- Tyre for both wheels of a child's balance bike; it must never need air or repair.
- Datum: the wheel's centre.
- Rim: a channel with its floor at 97 mm radius and its edges at 106 mm. It is 26 mm wide at the floor and 28 mm at the edges, and each edge is about 2 mm thick.
- Fork and frame leave room up to 150 mm radius and 30 mm to each side of the middle plane.
- Load: up to 440 N on one wheel, on pavement, gravel and kerbs.
- The whole bike may weigh 4 kg, so each tyre should stay well under half a kilogram.
- It is fitted by hand or with a simple tool, and must stay on when ridden into kerbs.
- 120,000 a year.

Solid rubber of this size would weigh about 1.2 kg, so the tyre is closed-cell EVA foam. It holds no air to lose and soaks up no water.

It is 272 mm across and 45 mm wide, with a gently curved tread on a 51 mm radius and 7 mm rounded shoulders, so that the bike leans smoothly.

A tongue fills the rim's channel. It is made 1.5 mm too small in radius and 0.5 mm too wide on each side. Once stretched over the edge, it grips the floor and both walls without glue. Beside the tongue, the body rests on the rim's edges and widens past them, which keeps the plastic off kerbs.

The tyre is foamed in a heated mould that parts in the middle plane. The tread, 18 groups of round pads and slanted dashes, is only 0.6 mm deep in the middle and 0.8 mm near the shoulders, so the soft tyre strips out without slides.

The model, in FreeCAD:

```python
"""Tyre. Its tongue fills the rim's channel; shallow pads and pairs of dashes take turns round the tread."""

import math

import FreeCAD as App
import Part
from FreeCAD import Vector

TYRE_R = 136
RIM_R = 97
RIM_X = 13
FLANGE_R = 106
TYRE_X, CROWN_R, SHOULDER_R = 22.5, 48, 7
TYRE_STRETCH, TYRE_SQUEEZE = 1.5, 0.5  # its tongue is this much too deep and too wide for the rim
TREADS, TREAD_DEPTH, PAD_LOBES = 18, 0.6, [(9, 10), (-5.5, 7.5)]  # each lobe's place across the tread, and radius
DASH_L, DASH_W, DASH_SLANT, DASH_PITCH = 15, 3, 6, (6.5, 23)

O, X, Z = Vector(0, 0, 0), Vector(1, 0, 0), Vector(0, 0, 1)

shoulder, pitch = TYRE_R - TYRE_X ** 2 / (2 * CROWN_R), 360 / TREADS
tongue = [(r - TYRE_STRETCH, z + TYRE_SQUEEZE) for r, z in ((RIM_R, RIM_X), (FLANGE_R, RIM_X + 1), (FLANGE_R, RIM_X + 3.5))]


def arc(a, b, c):
    return Part.Arc(a, b, c).toShape()


def line(a, b):
    return Part.LineSegment(a, b).toShape()


# the two lobes of a pad meet at (+-meet_y, meet_z)
(across_1, radius_1), (across_2, radius_2) = PAD_LOBES
meet_z = (radius_2 ** 2 - across_2 ** 2 - radius_1 ** 2 + across_1 ** 2) / (2 * (across_1 - across_2))
meet_y = math.sqrt(radius_1 ** 2 - (meet_z - across_1) ** 2)

# one dash, upright
dash_r, dash_z = DASH_W / 2, (DASH_L - DASH_W) / 2
x = TYRE_R + 1
a, b = Vector(x, dash_r, -dash_z), Vector(x, dash_r, dash_z)
c, d = Vector(x, -dash_r, dash_z), Vector(x, -dash_r, -dash_z)
dash = Part.Face(Part.Wire([
    line(a, b),
    arc(b, Vector(x, 0, DASH_L / 2), c),
    line(c, d),
    arc(d, Vector(x, 0, -DASH_L / 2), a),
])).extrude(Vector(-7, 0, 0))

tread = []
for n in range(TREADS):
    hand = (-1) ** n
    right, left = Vector(x, meet_y, hand * meet_z), Vector(x, -meet_y, hand * meet_z)
    pad = Part.Face(Part.Wire([
        arc(right, Vector(x, 0, hand * (across_1 + radius_1)), left),
        arc(left, Vector(x, 0, hand * (across_2 - radius_2)), right),
    ])).extrude(Vector(-7, 0, 0))
    tread.append(pad.rotated(O, Z, (n + 0.5) * pitch))
    slanted = dash.rotated(O, X, hand * DASH_SLANT)
    for y in (-DASH_PITCH[0] / 2, DASH_PITCH[0] / 2):
        for z in (-DASH_PITCH[1] / 2, DASH_PITCH[1] / 2):
            tread.append(slanted.translated(Vector(0, y, z)).rotated(O, Z, n * pitch))

floor_r = TYRE_R - TREAD_DEPTH - CROWN_R
floor_x, floor_z = floor_r + CROWN_R * math.cos(math.radians(30)), CROWN_R * math.sin(math.radians(30))
low, high = Vector(floor_x, 0, -floor_z), Vector(floor_x, 0, floor_z)
floor = Part.Face(Part.Wire([
    arc(low, Vector(floor_r + CROWN_R, 0, 0), high),
    line(high, low),
])).revolve(O, Z, 360)
tread = Part.makeCompound(tread).cut(floor)

# centres and angles of the roundings on each side wall
drop = TYRE_R - shoulder
crown_r = (TYRE_X ** 2 + drop ** 2) / (2 * drop)
round_z = TYRE_X - SHOULDER_R
wall_r = FLANGE_R + SHOULDER_R
lean = math.atan2(TYRE_X - tongue[-1][1], wall_r - tongue[-1][0])
inner_r = wall_r + SHOULDER_R * math.tan(lean / 2)
outer_r = TYRE_R - crown_r + math.sqrt((crown_r - SHOULDER_R) ** 2 - round_z ** 2)
outer_angle = math.asin(round_z / (crown_r - SHOULDER_R))
up = math.pi / 2


def rounding(centre_r, angle, side):
    return Vector(
        centre_r + SHOULDER_R * math.cos(angle),
        0,
        side * (round_z + SHOULDER_R * math.sin(angle)),
    )


def wall(side):
    """The edges of one side, from the tongue out to the crown."""
    inner = [rounding(inner_r, angle, side) for angle in (up + lean, up + lean / 2, up)]
    outer = [rounding(outer_r, angle, side) for angle in (up, (up + outer_angle) / 2, outer_angle)]
    flank = Part.makePolygon([Vector(r, 0, side * z) for r, z in tongue] + [inner[0]])
    return flank.Edges + [arc(*inner), line(inner[2], outer[0]), arc(*outer)]


base = line(Vector(tongue[0][0], 0, -tongue[0][1]), Vector(tongue[0][0], 0, tongue[0][1]))
crown = arc(rounding(outer_r, outer_angle, 1), Vector(TYRE_R, 0, 0), rounding(outer_r, outer_angle, -1))
outline = Part.Face(Part.Wire([base] + wall(1) + [crown] + wall(-1)[::-1]))

result = outline.revolve(O, Z, 360).cut(tread)
Part.show(result)
```
